At the end of a welding robot sits a round housing with two push buttons. This part closes it and also carries the whole torch bracket.

Zero is the housing's rim, and heights run outward. The housing is Ø90 outside and Ø72 inside, with four M3 threads on Ø81, at 45° to the axes. Wiring fills it to 2 mm below the rim. At 18 mm an insulating disc of Ø69 lies on the lid. Its six M4 screws are on Ø57, from 30° in steps of 60°, and reach 10 mm past the disc's face; two 5 mm dowels stand at y = ±18 mm.

A welder may push the torch with 100 N, at a point 207 mm above zero and 135 mm to the side. Spatter and dust must stay out of the housing. Mass here costs payload. Plan for 1,000 a year.

As a structural part, the lid takes 100 N × 247 mm = 25 Nm at the rim. On four M3 screws that is about 4 × 25 / (4 × 0.081) = 310 N each, well within their preload, since they sit as far out as the housing allows.

It is turned from 6061 bar, then drilled, tapped, reamed and anodised. A Ø71.9 spigot, 2 mm deep, centres it in the housing. The M3 heads are sunk 1 mm below the top, and a chamfer breaks the outer edge.

The six M4 threads are 11 mm deep and blind. Their drilled ends stop 2.9 mm above the pocket below, so no dust gets to the wiring through them. The dowel holes are reamed 10 mm deep.

Two pockets from below, Ø64 × 4 mm and Ø27 × 11 mm, remove 19 cm³, or 52 g, and leave a 5 mm floor at the centre.

The part in CadQuery (millimetres):

```python
"""Module lid. The housing's rim, the brief's zero, lies at Z = 22 here."""

import cadquery as cq

EDGE = 0.4
WIDE_PLAY = 0.09
PITCH = {2.5: 0.45, 3: 0.5, 4: 0.7, 5: 0.8, 6: 1, 8: 1.25, 10: 1.5, 12: 1.75, 16: 2}
CLEAR = {2.5: 2.9, 3: 3.4, 4: 4.5, 5: 5.5, 6: 6.6, 8: 9}
RING_D = 90
MODULE_TOP = 22
LID_TOP = 40
MODULE_BORE = 72
LID_CIRCLE = 81
DISC_CIRCLE = 57

FOOT_DOWELS = [(0, 18), (0, -18)]
LID_FOOT = MODULE_TOP - 2

foot = (
    cq.Workplane("XY", origin=(0, 0, LID_FOOT))
    .circle((MODULE_BORE - WIDE_PLAY) / 2)
    .extrude(MODULE_TOP - LID_FOOT)
    .faces("<Z").edges().chamfer(EDGE)
)

lid = (
    cq.Workplane("XY", origin=(0, 0, MODULE_TOP))
    .circle(RING_D / 2)
    .extrude(LID_TOP - MODULE_TOP)
    .faces(">Z").edges().chamfer(1.5)
    .faces("<Z").edges().chamfer(EDGE)
    .union(foot)
)

# Lid screws
lid = (
    lid.faces(">Z").workplane(origin=(0, 0, LID_TOP))
    .polarArray(LID_CIRCLE / 2, 45, 360, 4)
    .cboreHole(CLEAR[3], 6, 4)
)

# Tapped holes, drilled three pitches deeper.
lid = (
    lid.faces(">Z").workplane(origin=(0, 0, LID_TOP))
    .polarArray(DISC_CIRCLE / 2, 30, 360, 6)
    .cboreHole(4 - PITCH[4], 4, 11, 11 + 3 * PITCH[4])
)

# Dowel holes
lid = (
    lid.faces(">Z").workplane(origin=(0, 0, LID_TOP))
    .pushPoints(FOOT_DOWELS)
    .hole(5, 10)
)

# Stepped pocket from below
result = (
    lid.faces("<Z").workplane(origin=(0, 0, LID_FOOT))
    .cboreHole(27, 64, MODULE_TOP + 2 - LID_FOOT, LID_TOP - 5 - LID_FOOT)
)
```
